Inside the heel of a robot hand's plastic palm, cords change direction round an upright guide. There is one on each side, and both should be the same part: 20 a year.

It stands in a round hole of 5.1 mm, whose wall backs it on the loaded side; it may be up to 22 mm long. Distances are from its upper end. On the thumb's side, six cords pass between 1 and 11 mm, nearly square to the guide, and four more between 11 and 19 mm, which come from the wrist 28 to 42° aslant. On the other side four cords pass between 1 and 11 mm, nearly square.

The cords are braided polyethylene, 1 mm thick. They slide constantly and must not touch one another. With all motors stalled the ten press with about 480 N together. It can't be reached once the hand is built.

Ten cords in 18 mm only stay apart if each has its own track. The six square ones get half-round grooves 1.2 mm wide at 1.5 mm pitch, from 2 to 9.5 mm. The four aslant ones need rounder edges to enter over, so theirs are as wide but at 2 mm pitch, from 12 to 18 mm. The other side uses four of the first six grooves, so one part serves both.

At 5 mm diameter the roots are 3.8 mm thick. The hole's wall supports the pin, so it isn't a free beam under the 480 N.

It can't be replaced, so it must not wear or fray the cords: stainless 303, turned and parted off in one set-up, then tumbled. Groove edges have R0.15 for the square cords and R0.5 for the aslant ones, and the ends a 0.3 mm chamfer. The 0.1 mm gap in the hole leaves room for glue at both ends. Length is 21 mm.

Wider grooves alone would not save the four aslant cords. A 1 mm cord can enter a 1.6 mm groove with R0.15 edges straight at 20° at most (0.75 mm of side room over a run of 2 mm). These come in at 28 to 42°, so they would bend over such edges and fray. They bend over R0.5 edges instead, more than three times as round. With a width of 1.2 mm each groove then takes 0.98 mm to either side of its middle, which just fits the 2 mm pitch. Whether the cords last on them still needs a wear test.

The part in FreeCAD (millimetres):

```python
"""Heel pin, drawn upside down: z = 0 is its upper end in the hand, and z runs downward from there."""

import math
import FreeCAD as App
import Part
from FreeCAD import Vector

NARROW, RIB_R, ASLANT_R, GUIDE_CHAMFER = 1.2, 0.15, 0.5, 0.3  # width of the grooves; radius on their edges, for square and for aslant cords
NARROW_PITCH, WIDE_PITCH = 1.5, 2
HEEL_PIN = (5, 21)
HEEL_GROOVES = [(2 + NARROW_PITCH * k, NARROW) for k in range(6)] + [(12 + WIDE_PITCH * k, NARROW) for k in range(4)]  # place from the pin's upper end, width
d = HEEL_PIN[0]
low = 0
high = HEEL_PIN[1]
grooves = HEEL_GROOVES


def groove_edges(place, width, radius):
    """The outline of one groove, from low to high z: rounded edge, hollow, rounded edge."""
    reach = width / 2 + radius  # from the groove's centre to that of the rounding
    rise = math.sqrt(reach**2 - radius**2)
    turn = math.atan2(rise, radius)  # angle that the rounding spans

    def rounding(angle, side):
        return Vector(d / 2 - radius + radius * math.cos(angle), 0,
                      place + side * (rise - radius * math.sin(angle)))

    bottom = Vector(d / 2 - width / 2, 0, place)
    return [
        Part.Arc(rounding(0, -1), rounding(turn / 2, -1), rounding(turn, -1)).toShape(),
        Part.Arc(rounding(turn, -1), bottom, rounding(turn, 1)).toShape(),
        Part.Arc(rounding(turn, 1), rounding(turn / 2, 1), rounding(0, 1)).toShape(),
    ], rounding(0, -1), rounding(0, 1)


start = Vector(d / 2, 0, low + GUIDE_CHAMFER)
edges = []
last = start
for place, width in grooves:
    radius = RIB_R if place < 11 else ASLANT_R
    arcs, first, end = groove_edges(place, width, radius)
    edges.append(Part.LineSegment(last, first).toShape())
    edges.extend(arcs)
    last = end

edges.extend(Part.makePolygon([
    last,
    Vector(d / 2, 0, high - GUIDE_CHAMFER),
    Vector(d / 2 - GUIDE_CHAMFER, 0, high),
    Vector(0, 0, high),
    Vector(0, 0, low),
    Vector(d / 2 - GUIDE_CHAMFER, 0, low),
    start,
]).Edges)

guide = Part.Face(Part.Wire(edges)).revolve(Vector(0, 0, 0), Vector(0, 0, 1), 360)

result = guide
Part.show(result)
```
